A warehouse robot's base plate, 880 × 620 × 10 mm, needs a raised edge that takes scrapes and stiffens it. This piece covers half of one long side. Lengths run from the robot's mid-length.

- A 200 mm drive wheel turns at mid-length and overlaps the plate's edge; stay more than 100 mm away.
- The straight edge ends at 382 mm. There the plate turns 45°, and a rail of the same section must carry on without a gap.
- The plate has countersunk M5 clearance holes, open from below, at 135 and 345 mm, 7.5 mm in from its edge.
- Caster posts stand 29 mm in from the edge.
- Indoor use; twenty pieces a year.

The edge has to be stiff, light and easy to join at the corner, so I take 35 × 15 mm rectangular tube with a 3 mm wall, in weldable 6063-T6. Standing on its narrow side it stiffens the plate most, and it stays clear of the posts.

The piece starts at 103 mm, square-cut, and is 279 mm long on its outer face. The far end is sawn at 22.5°, half of the 45° turn, so both tubes show the same cut section and can be welded all round.

The M5 screws come up from below. A 3 mm wall would give them less than four threads, so the lower wall has two Ø7 holes for rivet nuts, 32 and 242 mm from the square end. The upper wall stays closed.

CAD program (CadQuery, mm):

```python
"""Side rail A.

X runs from the square end, which lies 103 mm from the robot's mid-length; Y and Z run from the tube's middle, with the outer face toward -Y and the plate below.
"""

from math import radians, tan
import cadquery as cq

RIVET_NUT = {4: (4, 6, 10), 5: (5, 7, 10)}  # thread, hole, length; the nuts, which bulge inside the tube when set, are not drawn
LENGTH = 880
CORNER = 58
RIM_H, RIM_W, RIM_WALL, RIM_GAP = 35, 15, 3, 206
RIM_SIDE_SCREWS = (135, 345)
MITRE = 22.5
RIM_SHORT = RIM_W / 2 * tan(radians(MITRE))  # a mitre shortens the tube's middle line by this
SIDE_RAIL_L = LENGTH / 2 - CORNER - RIM_SHORT - RIM_GAP / 2
length = SIDE_RAIL_L
screws = [x - RIM_GAP / 2 for x in RIM_SIDE_SCREWS]

tube = (
    cq.Workplane("YZ")
    .rect(RIM_W, RIM_H)
    .rect(RIM_W - 2 * RIM_WALL, RIM_H - 2 * RIM_WALL)
    .extrude(length + RIM_W)
)
mitre = (
    cq.Workplane("XY")
    .polyline([
        (length + 2 * RIM_SHORT, -RIM_W),
        (length + 2 * RIM_W, -RIM_W),
        (length + 2 * RIM_W, RIM_W),
        (length - 2 * RIM_SHORT, RIM_W),
    ])
    .close()
    .extrude(RIM_H, both=True)
)
holes = (
    cq.Workplane("XY", origin=(0, 0, -RIM_H / 2))
    .pushPoints([(x, 0) for x in screws])
    .circle(RIVET_NUT[5][1] / 2)
    .extrude(RIM_WALL)
)

result = tube.cut(mitre).cut(holes)
```
